The video antenna on the left of a drone's upper deck needs a holder that the pilot can swing round and then lock. Heights are from the deck's top face, other distances from the screw's axis.

- One M3 x 8 button screw holds it: head 5.7 mm across and 1.65 mm high. It passes the 1.5 mm deck and needs at least 4.5 mm of thread in the post below.
- A battery may overhang the screw, 3 mm above the deck. It lies on a foam pad of that thickness, whose edge is 6.2 mm inboard of the screw.
- The antenna's stem is 8 mm in diameter. It is pushed in by hand, leans 50° from upright, and should take about 10 N to pull out.
- The stem stands to the outer side of the screw, clear of the battery.
- Swing: 90° or more with the battery off. A duct wall 10.3 mm away, 1.5 mm higher than the deck, may form one end stop, and the foam pad the other.

300 a year are required.

One screw has to be both pivot and lock, so the holder is a flat tab under the screw with a leaning tube at its end. PA12 powder printing forms the slanted bore and thin slit without supports.

The tab is 3 mm thick, sunk to 1.2 mm under the head. The head's top is then at 1.2 + 1.65 = 2.85 mm, just under the battery, and the screw keeps 8 − 1.2 − 1.5 = 5.3 mm of thread.

The 0.15 mm left under the battery is too little by itself: a tight strap squeezes the foam by more. With a 2.2 mm tab, the head would stand 0.65 mm above the rim, and the strap would press the battery on to the steel. The rim of the 3 mm tab stands 3 − 2.85 = 0.15 mm above the head and takes the battery.

The tube is 12.8 mm across and 13.7 mm long. It stands on a pedestal 9.5 mm outboard of the screw. Its 8.6 mm bore has three ribs on a 7.6 mm circle, which pinch the 8 mm stem. A 0.8 mm slit lets the tube open, and a funnel guides the stem in.

From the duct, the holder swings about 82° before the tube touches the foam pad. It reaches 90° by denting the pad's edge, about 1.1 mm deep and 1.6 mm inward.

I estimate 20 N to pull the stem out when new, but only about 5 N if the bore prints 0.3 mm wide. So the bore needs checking on each batch.

The model, in CadQuery:

```python
"""Left antenna holder. A leaning tube that grips the antenna, on a pedestal at the end of a tab that turns under its screw."""

import math
import cadquery as cq

M3_CLEAR = 3.2
M3_HEAD_CLEAR = 6.1
TAB_W, TAB_SEAT_T = 8, 1.2
TAB_T = 3  # the rim stands above the screw's head, so a tightly strapped battery bears on it and not on the steel
TUBE_D, TUBE_BORE, TUBE_L, TUBE_LEAN = 12.8, 8.6, 13.7, 50
TUBE_TAPER_L, TUBE_END_D, TUBE_LIP = 3.3, 10.4, 0.5
TUBE_MOUTH_D, TUBE_MOUTH_L = 10, 3
ANTENNA_D = 8  # the stem of the video unit's antenna
GRIP_D, GRIP_RIBS, GRIP_RIB_W = ANTENNA_D - 0.4, 3, 2  # ribs in the bore pinch the stem
TUBE_SLIT_ANGLE = 40  # outward from the tube's underside
TUBE_FOOT = (9.5, -6.7, 5.8)  # middle of the lower mouth, from the screw
PEDESTAL_W, PEDESTAL_FRONT = 5, -2.5
LEAD_IN = 0.4
SLIT_W = 0.8  # a stiff print can't stretch, so the tube is slit and springs open

x, foot_y, foot_z = TUBE_FOOT
slit = 90 - TUBE_SLIT_ANGLE

tab = (
    cq.Workplane("XY")
    .circle(TAB_W / 2)
    .extrude(TAB_T)
    .union(
        cq.Workplane("XY")
        .polyline([(0, -TAB_W / 2), (x, PEDESTAL_FRONT), (x, TAB_W / 2), (0, TAB_W / 2)])
        .close()
        .extrude(TAB_T)
    )
    .faces(">Z")
    .workplane(origin=(0, 0, 0))
    .cboreHole(M3_CLEAR, M3_HEAD_CLEAR, TAB_T - TAB_SEAT_T)
)

under_axis = [
    (y, foot_z + (y - foot_y) / math.tan(math.radians(TUBE_LEAN)) - TUBE_BORE / 2)
    for y in (TAB_W / 2, PEDESTAL_FRONT)
]
pedestal = (
    cq.Workplane("YZ")
    .workplane(offset=x)
    .polyline([(PEDESTAL_FRONT, 0), (TAB_W / 2, 0), *under_axis])
    .close()
    .extrude(PEDESTAL_W / 2, both=True)
)

# the tube and its bore are drawn upright, then leaned over and set on the foot
tube = (
    cq.Workplane("XZ")
    .polyline([
        (0, 0),
        (TUBE_END_D / 2, 0),
        (TUBE_D / 2, TUBE_TAPER_L),
        (TUBE_D / 2, TUBE_L - TUBE_LIP),
        (TUBE_D / 2 - TUBE_LIP, TUBE_L),
        (0, TUBE_L),
    ])
    .close()
    .revolve(360, (0, 0), (0, 1))
    .rotate((0, 0, 0), (1, 0, 0), -TUBE_LEAN)
    .translate(TUBE_FOOT)
)

ribs = (
    cq.Workplane("XY")
    .polarArray(TUBE_BORE / 2, slit + 180, 360, GRIP_RIBS)
    .rect(TUBE_BORE - GRIP_D, GRIP_RIB_W)
    .extrude(TUBE_L)
)
slot = (
    cq.Workplane("XY")
    .polarArray(TUBE_D / 2, slit, 360, 1)
    .rect(TUBE_D - GRIP_D, SLIT_W)
    .extrude(TUBE_L)
)
lead_in = cq.Workplane(
    obj=cq.Solid.makeCone(
        GRIP_D / 2 - LEAD_IN / 2,
        TUBE_MOUTH_D / 2,
        TUBE_MOUTH_L,
        pnt=cq.Vector(0, 0, TUBE_L - TUBE_MOUTH_L),
    )
)
bore = (
    cq.Workplane("XY")
    .circle(TUBE_BORE / 2)
    .extrude(TUBE_L)
    .cut(ribs)
    .union(slot)
    .union(lead_in)
    .rotate((0, 0, 0), (1, 0, 0), -TUBE_LEAN)
    .translate(TUBE_FOOT)
)

result = tab.union(pedestal).union(tube).cut(bore)
```
